An artificial knee swings through 120° on one axle, several thousand times a day. Please design that axle; 300 are needed a year.

Measure from its middle. The thigh side turns on two drawn-cup needle bearings without inner rings, for a 12 mm shaft, each from 10.2 to 20.2 mm out. The shin's cast aluminium ears hold the axle from 24.55 to 30 mm out on both sides, in bores of 11.97 mm. It must not turn or creep there. Outside each ear is a recess 16 mm across, for a washer of 15 mm and an M5 screw that secure the axle's end.

The knee's damper can push the thigh side upward with 7.5 kN, so each bearing takes about 3.8 kN. Sweat and rain get in at the ends.

The needles run straight on this axle, so its surface is their race: it needs about 60 HRC and a ground finish, over a core that stands bending. Case-hardening steel 16MnCr5 gives both. It is turned, hardened 0.6 mm deep, ground, and greased against sweat.

The diameter is 11.995 mm. In the ears' 11.97 mm bores that leaves 0.025 mm of interference, so the axle is pressed in and stays still. From the middle of a bearing to the middle of an ear is 12 mm, so 3.8 kN bends it with 46 N m. A solid 12 mm section has 170 mm³, which makes 270 MPa.

The length is 60 mm, so both ends lie flush with the floors of the recesses and the washers bear on the ears too. Each end is tapped M5, 11 mm deep. These holes are masked while the axle is carburised, because a case 0.6 mm deep would go right through their threads and make them brittle. The drilled holes end 14 mm in, beyond the ears but short of the middle of the bearings, so the section there stays solid. Chamfers of 0.6 mm lead it into the bores.

The part in build123d (millimetres):

```python
"""Knee axle."""

from math import radians, tan
from build123d import *

AXLE_D, AXLE_HALF = 12, 30
AXLE_GROUND = AXLE_D - 0.005
AXLE_TAP = (5, 4.2, 11)


def turned(*profile):
    """A round piece from its half section (radius, height)."""
    with BuildPart() as piece:
        with BuildSketch(Plane.XZ):
            Polygon(*profile, align=None)
        revolve(axis=Axis.Z)
    return piece.part


def tapped_pin(d, half, thread, drill, depth):
    """A ground pin, tapped at both ends."""
    r, point = d / 2, drill / 2 * tan(radians(31))
    end = [(r, half - 0.6), (r - 0.6, half), (thread / 2, half), (thread / 2, half - depth), (drill / 2, half - depth),
           (drill / 2, half - depth - 2), (0, half - depth - 2 - point)]
    return turned(*end, *((x, -z) for x, z in end[::-1]))


result = tapped_pin(AXLE_GROUND, AXLE_HALF, *AXLE_TAP)
```
